Grit must stay out of a castor's upper ball race, and its grease must stay in. Please design the seal. It turns with the fork, under the fixed plate.

Heights are depths below the mounting face. The plate's underside is flat at depth 3 from radius 39 outwards; inside that it bulges down to depth 6.1 at radius 32. The fork's crown has a rounded rim of 5 mm radius, with its top at depth 9.5 on radius 32.5. The balls reach out to radius 30.5, and the heads of the fixing bolts come in to radius 41.

The fork can rise and fall by 0.2 mm. There is no room for fasteners, and the seal is trapped once the head is riveted. Splashes, no hosing, -10 to +40 C. Quantity: 100,000 a year.

With no fasteners allowed, the seal has to hold itself down. I mould it in TPE, soft enough to wipe and to follow 0.2 mm of movement.

The foot is shaped to the crown's rim and sits astride it. It falls 1 mm on the outside, which centres the ring. Its 63 mm bore stays 1 mm clear of the balls, and its top, at depth 8, passes almost 2 mm under the plate's bulge.

A wall just over 1.4 mm thick rises from the foot and ends in a lip 0.8 mm thick, flaring outwards at about 45 degrees to 80 mm across. Free, the lip stands 0.3 mm higher than the plate allows. Bent down, it wipes the plate and presses the foot onto the crown.

The mould pulls straight along the axis, with at least 0.75 degrees of draft on the wall. The gate is on the foot, so the wiping edge stays clean.

The model, in FreeCAD:

```python
"""Dust guard."""

import math
import FreeCAD as App
import Part
from FreeCAD import Vector

DRAFT = 0.75
PLATE_T = 3
CROWN_R, SHOULDER, SHOULDER_Z = 37.5, 5, -14.5
GUARD_R, GUARD_WALL, GUARD_BOTTOM = 38, 1.5, -10.5
GUARD_BORE, GUARD_FLANGE_Z = 63, -8
LIP_R, LIP_T, LIP_ROOT_Z, LIP_SQUEEZE = 40, 0.8, -5, 0.3  # drawn free
GUARD_TOP = LIP_SQUEEZE - PLATE_T

lean, inside = math.tan(math.radians(DRAFT)) * (LIP_ROOT_Z - GUARD_BOTTOM), GUARD_R - GUARD_WALL

# the guard's underside rests on the crown's round shoulder
shoulder_r = CROWN_R - SHOULDER
seat_z = SHOULDER_Z + math.sqrt(SHOULDER**2 - (GUARD_BORE / 2 - shoulder_r)**2)
seat_r = shoulder_r + math.sqrt(SHOULDER**2 - (GUARD_BOTTOM - SHOULDER_Z)**2)

seat = Part.Arc(
    Vector(GUARD_BORE / 2, 0, seat_z),
    Vector(shoulder_r, 0, SHOULDER_Z + SHOULDER),
    Vector(seat_r, 0, GUARD_BOTTOM),
).toShape()
outline = Part.makePolygon([
    Vector(seat_r, 0, GUARD_BOTTOM),
    Vector(GUARD_R - lean, 0, GUARD_BOTTOM),
    Vector(GUARD_R, 0, LIP_ROOT_Z),
    Vector(LIP_R, 0, GUARD_TOP - LIP_SQUEEZE),
    Vector(LIP_R, 0, GUARD_TOP),
    Vector(LIP_R - LIP_T, 0, GUARD_TOP),
    Vector(inside + lean, 0, LIP_ROOT_Z - LIP_SQUEEZE),
    Vector(inside, 0, GUARD_FLANGE_Z),
    Vector(GUARD_BORE / 2, 0, GUARD_FLANGE_Z),
    Vector(GUARD_BORE / 2, 0, seat_z),
])
profile = Part.Face(Part.Wire([seat] + outline.Edges))
guard = profile.revolve(Vector(0, 0, 0), Vector(0, 0, 1), 360)

result = guard
Part.show(result)
```
